The deck closes a robot's electronics bay from above and carries a turning camera turret. Positions are from the turret's axis, heights from the underside of its base. The 30 mm spindle needs a 40 × 7 lip seal. The turret's drive hangs below on four M4 screws at 70 mm to each side, 25 mm ahead and behind, 27 mm down. A loose stop ring, 3 mm thick and 71.4 across, has a 6 mm lug ahead, from 23.5 out to 41 mm radius; it must swing 14° each way and is pushed with 20 N by a 4 mm pin, which circles under the turret at 26 mm radius and reaches 3.5 mm down. A 6 mm sensor stands 45 mm behind the axis. The body's top, 13.6 mm down at the axis, slopes 5.1° to the rear and takes M4 screws 93 mm out, 50 mm ahead and behind, and 45 mm out, 130 mm behind. Hoses rise between the side pods, which stand 160 mm apart, from 85 mm ahead. Wet dust and overspray; 40 a year.

A sloping cover, a level turret seat and hanging ribs would take several sheet parts with seams to seal. Printed in PA12 powder, then sealed and painted, they are one piece, and 40 a year don't justify a mould.

The skin is 2.5 mm thick. It stands 1 mm off the body, which squeezes a 1.5 mm sponge gasket by a third. The screws alone could crush the sponge flat, so a foot 1 mm high, printed under the skin at each of the six, stops on the body and holds that gap. Loose spacers would fall out at the tail, where the screws stand at the sponge's edge; the two feet there are cut short in front to leave it room. The gasket's designer is asked for 9 mm holes round the four side feet and, at the tail, for notches 9 mm wide that leave 2.5 mm of sponge ahead of the feet. A hollow plinth, 130 mm across, brings the top level and 2 mm under the turret. It holds the lip seal, and a pocket 2 mm deep whose ends stop the ring's lug.

Two ribs, 14 mm wide, reach down to the drive. Their 8 mm metal inserts carry the M4 screws, so turret and drive lift off with the deck. At the tail a cross rib keeps the skin pressing on the gasket between its two screws. The front is notched for the hoses.

The model, in build123d:

```python
"""Deck. x points to the robot's left, y back and z up; the turret's axis stands at y = 75, and the underside of its base lies at z = 221."""

import math
from build123d import *

TILT_Y = -90
TILT_Z = 169
TURRET_Y = 75
RIGHT, LEFT = SIDES = (-1, 1)
CLEAR = {3: 3.4, 4: 4.5, 5: 5.5}
RIB_INSERT_D = 5
RIB_INSERT_L = 8
OVERRUN = 3  # degrees by which the turret's hard stop lies past the controller's limit
NOSE_R, TAIL_R, TAIL_Y, BELLY_Z = 53, 40, 200, 116
NOSE, TAIL = (TILT_Y, TILT_Z), (TAIL_Y, BELLY_Z + TAIL_R)
SLOPE = 2 * math.degrees(math.atan((NOSE_R - TAIL_R) / (TAIL_Y - TILT_Y)))  # of the deck; the belly is level
BAY_X = 80
GASKET_GAP = 1
BULKHEAD_T = 10
DECK_X, DECK_T, DECK_FRONT, DECK_END_Z = 100, 2.5, -22, 188
DECK_SCREW, DECK_BOSS, DECK_RIB_Y, DECK_RIB_H = (45, 205.5), (10, 0.5), (194, 199), 5  # two screws and a rib press the gasket at the tail
FOOT_D, TAIL_FOOT_L, TAIL_FOOT_BACK = 8, 6, 1.5  # feet at the screws hold the gasket's gap; those at the tail are set back from the sponge
THUMB_X = 93
THUMB_Y = (25, 125)
PLINTH_D, PLINTH_Z, HOME_R = 130, 219, 45
TURRET_MAX = 180
TURRET_PIN = (4, 8)
TURRET_PIN_R = 26
RING_R = (30, 35.7)
RING_SUNK = 2
LUG_R = (23.5, 41)
LUG_W = 6
TURRET_SEAL = (30, 40, 7)
RIB_X, RIB_Y = (63, 77), (15, 135)  # two ribs under the deck carry the turret's drive, so that all lifts off with the deck
SPAN_Z = (184, 194)
SPAN_SCREW_Y = (50, 100)


def sin(degrees):
    return math.sin(math.radians(degrees))


def cos(degrees):
    return math.cos(math.radians(degrees))


def on(at, normal=(0, 0, 1), x=None):
    """A place on a face: z points out of it."""
    return Location(Plane(at, x_dir=x, z_dir=normal))


def flat(points, z, way=1):
    return [on((x, y, z), (0, 0, way)) for x, y in points]


def lifted(places, height):
    return [place * Pos(0, 0, height) for place in places]


def top_z(y, inset=0):
    """Height of the pods' sloping top."""
    return TILT_Z + (NOSE_R - inset) / cos(SLOPE) - (y - TILT_Y) * sin(SLOPE) / cos(SLOPE)


TURRET = Pos(0, TURRET_Y, 0)
DECK = Location((0, 0, top_z(0)), (-SLOPE, 0, 0))
SPAN_HOLES = flat([(side * sum(RIB_X) / 2, y) for side in SIDES for y in SPAN_SCREW_Y], SPAN_Z[1], -1)
THUMB_HOLES = [DECK * Pos(side * THUMB_X, y, 0) for side in SIDES for y in THUMB_Y]
DECK_HOLES = [DECK * Pos(side * DECK_SCREW[0], DECK_SCREW[1], 0) for side in SIDES]
RING_SWING = round(TURRET_MAX + OVERRUN - 180 + math.degrees(math.asin((LUG_W + TURRET_PIN[0]) / 2 / TURRET_PIN_R)))
LOW, HIGH = (Align.CENTER, Align.CENTER, Align.MIN), (Align.CENTER, Align.CENTER, Align.MAX)


def drill(places, d, depth):
    with Locations(*places):
        Cylinder(d / 2, depth, align=HIGH, mode=Mode.SUBTRACT)


def stud(places, d, height):
    with Locations(*places):
        Cylinder(d / 2, height, align=LOW)


def pad(xs, ys, z=0, radius=0):
    """A rectangle between these x and y, at height z."""
    with BuildSketch(Plane.XY.offset(z)) as sketch:
        with Locations((sum(xs) / 2, sum(ys) / 2)):
            Rectangle(abs(xs[1] - xs[0]), abs(ys[1] - ys[0]))
        if radius:
            fillet(sketch.vertices(), radius)
    return sketch.sketch


def hull(a, ra, b, rb):
    """Two circles and the tangents between them."""
    a, b = Vector(a), Vector(b)
    way = (b - a).normalized()
    spread = math.degrees(math.acos((ra - rb) / (b - a).length))
    up, down = way.rotate(Axis.Z, spread), way.rotate(Axis.Z, -spread)
    with BuildSketch() as sketch:
        with BuildLine():
            ThreePointArc(a + up * ra, a - way * ra, a + down * ra)
            Line(a + down * ra, b + down * rb)
            ThreePointArc(b + down * rb, b + way * rb, b + up * rb)
            Line(b + up * rb, a + up * ra)
        make_face()
    return sketch.sketch


def flank(more=0):
    """The body's outline in (y, z), grown by more."""
    return hull(NOSE, NOSE_R + more, TAIL, TAIL_R + more)


def across(x):
    """The plane at x, in which a sketch's coordinates are (y, z)."""
    return Plane.YZ.offset(x)


plinth, seal = [TURRET * Pos(0, 0, TAIL[1])], [TURRET * Pos(0, 0, PLINTH_Z)]
with BuildPart() as deck:
    extrude(across(0) * flank(GASKET_GAP + DECK_T), amount=DECK_X, both=True)
    stud(plinth, PLINTH_D, PLINTH_Z - TAIL[1])
    extrude(across(0) * flank(GASKET_GAP), amount=DECK_X + 1, both=True, mode=Mode.SUBTRACT)
    extrude(pad((-DECK_X - 0.01, DECK_X + 0.01), (DECK_FRONT, TAIL_Y + TAIL_R), DECK_END_Z, 8), amount=NOSE_R, mode=Mode.INTERSECT)
    extrude(pad((-BAY_X, BAY_X), (TILT_Y, -BULKHEAD_T), DECK_END_Z, 3), amount=NOSE_R, mode=Mode.SUBTRACT)  # the hoses rise through here
    for side in SIDES:
        with BuildSketch(across(side * RIB_X[0])):
            Polygon(*[(y, SPAN_Z[1]) for y in RIB_Y], *[(y, top_z(y, -DECK_T)) for y in RIB_Y[::-1]], align=None)
        extrude(amount=side * (RIB_X[1] - RIB_X[0]))
    extrude(DECK * pad((1 - BAY_X, BAY_X - 1), DECK_RIB_Y, GASKET_GAP + 1, 2), amount=-DECK_RIB_H - 1)
    stud(lifted(DECK_HOLES, GASKET_GAP + 1), DECK_BOSS[0], DECK_T - 1 + DECK_BOSS[1])
    stud(THUMB_HOLES, FOOT_D, GASKET_GAP + 1)
    with Locations(*[hole * Pos(0, TAIL_FOOT_BACK, 0) for hole in DECK_HOLES]):
        Box(FOOT_D, TAIL_FOOT_L, GASKET_GAP + 1, align=LOW)
    drill(SPAN_HOLES, RIB_INSERT_D, RIB_INSERT_L + 1.5)
    drill(lifted(seal, -DECK_T), PLINTH_D - 2 * DECK_T, PLINTH_Z - DECK_END_Z)
    stud(lifted(seal, -RING_SUNK - DECK_T), 2 * (LUG_R[1] + DECK_T), RING_SUNK + DECK_T)
    stud(lifted(seal, -TURRET_SEAL[2] - 2), TURRET_SEAL[1] + 6, TURRET_SEAL[2] + 2)
    drill(seal, TURRET_SEAL[1], TURRET_SEAL[2])
    drill(seal, TURRET_SEAL[0] + 2, TURRET_SEAL[2] + 2)
    home = [TURRET * Pos(0, HOME_R, PLINTH_Z)]
    stud(lifted(home, -8), 11, 8)
    drill(lifted(home, -1), 6.1, 8)
    with BuildSketch(Plane((0, TURRET_Y, PLINTH_Z), (0, -1, 0))):  # the stop ring's pocket
        edge = [Vector(r, LUG_W / 2).rotate(Axis.Z, RING_SWING) for r in (0, 2 * LUG_R[1])]
        Polygon(*[(p.X, -p.Y) for p in edge], *[(p.X, p.Y) for p in edge[::-1]], align=None)
        Circle(LUG_R[1] + 0.5, mode=Mode.INTERSECT)
        Circle(RING_R[1] + 0.3)
        Circle(LUG_R[0] - 1, mode=Mode.SUBTRACT)
    extrude(amount=-RING_SUNK, mode=Mode.SUBTRACT)
    drill(lifted(THUMB_HOLES + DECK_HOLES, GASKET_GAP + DECK_T + 1), CLEAR[4], GASKET_GAP + DECK_T + 2)

result = deck.part
```
